A pasture seeder doses grass seed through fifteen outlets in a row. In each, a wheel on a common shaft carries seed from the hopper over to the outlet. Design that wheel.

- Shaft: stainless steel hexagon, 14 mm across flats, at up to 60 rpm, in bearings only at its ends, 1.33 m apart. It must slide through all fifteen wheels.
- Chamber: bore 56.8 mm, width 24.8. For a quarter turn past the brush, on the way down to the outlet, the bore widens to 62.
- A strip brush levels the seed at the rim.
- Rate: 20 kg/ha with outlets 90 mm apart, so 0.18 g per metre travelled, at 1 m/s.
- The seed must trickle: one dose at least every 150 mm.
- Seed: about 0.4 kg/l, grains up to 8 mm long and 2 thick.
- At most 0.19 N m per wheel.
- Dry seed dust; 150 wheels a year.

Even sowing asks for many small doses. I put 48 cells in the rim, in two rows of 24, with one row turned by half a pitch so that the doses alternate. Each is a round-bottomed groove, 4 mm wide, 2 deep and 9 long, so the longest grain lies in it lengthwise.

Together they hold 2.7 cm³, or 1.07 g a turn. At 0.18 g/m the wheel turns once in 5.9 m and empties a cell every 124 mm. At 1 m/s that is 10 rpm, so there is plenty of speed left for higher rates.

The wheel is 56 mm in diameter and 24 wide, which leaves 0.4 mm at the rim and at each side, too narrow for most grains; past the brush the rim has 3 mm, so grains that stand proud of a cell don't jam. Not every wheel runs free: with the wheels on it, the shaft would sag 1.7 mm between its bearings, so the middle wheels rest on their chambers' floors. There they hold it 1.3 mm higher than it would hang, which at 9 N/mm takes 12 N. Should one wheel bear all of that, a friction of 0.4 at its rim takes 0.13 N m of the 0.19. The hexagon bore is 14.3 mm, so the long shaft slides through.

PA12 printed from powder needs no mould at 150 a year, and the cells can be changed for another seed by printing a new wheel.

The part in build123d (millimetres):

```python
"""Cell wheel."""

import math
from build123d import *

def sin(degrees):
    return math.sin(math.radians(degrees))


def cos(degrees):
    return math.cos(math.radians(degrees))


def polar(radius, degrees, centre=(0, 0)):
    return centre[0] + radius * cos(degrees), centre[1] + radius * sin(degrees)


SIDES = (-1, 1)  # left, right
SEED_HEX = 14
CELL_D = 56
CELL_W = 24
CELLS, CELL_R, CELL_L, CELL_ROWS = 24, 2, 9, 12


def hexagon(flats, centre=(0, 0), turn=0):
    return Wire.make_polygon([polar(flats / math.sqrt(3), turn + 60 * k, centre) for k in range(6)])


with BuildPart() as wheel:
    Cylinder(CELL_D / 2, CELL_W)
    for s in SIDES:
        with BuildSketch(Plane.XY.offset(s * CELL_ROWS / 2)):
            with PolarLocations(CELL_D / 2, CELLS, s * 90 / CELLS):
                Circle(CELL_R)
        extrude(amount=CELL_L / 2, both=True, mode=Mode.SUBTRACT)
    extrude(Face(hexagon(SEED_HEX + 0.3)), CELL_W, both=True, mode=Mode.SUBTRACT)

result = wheel.part
```
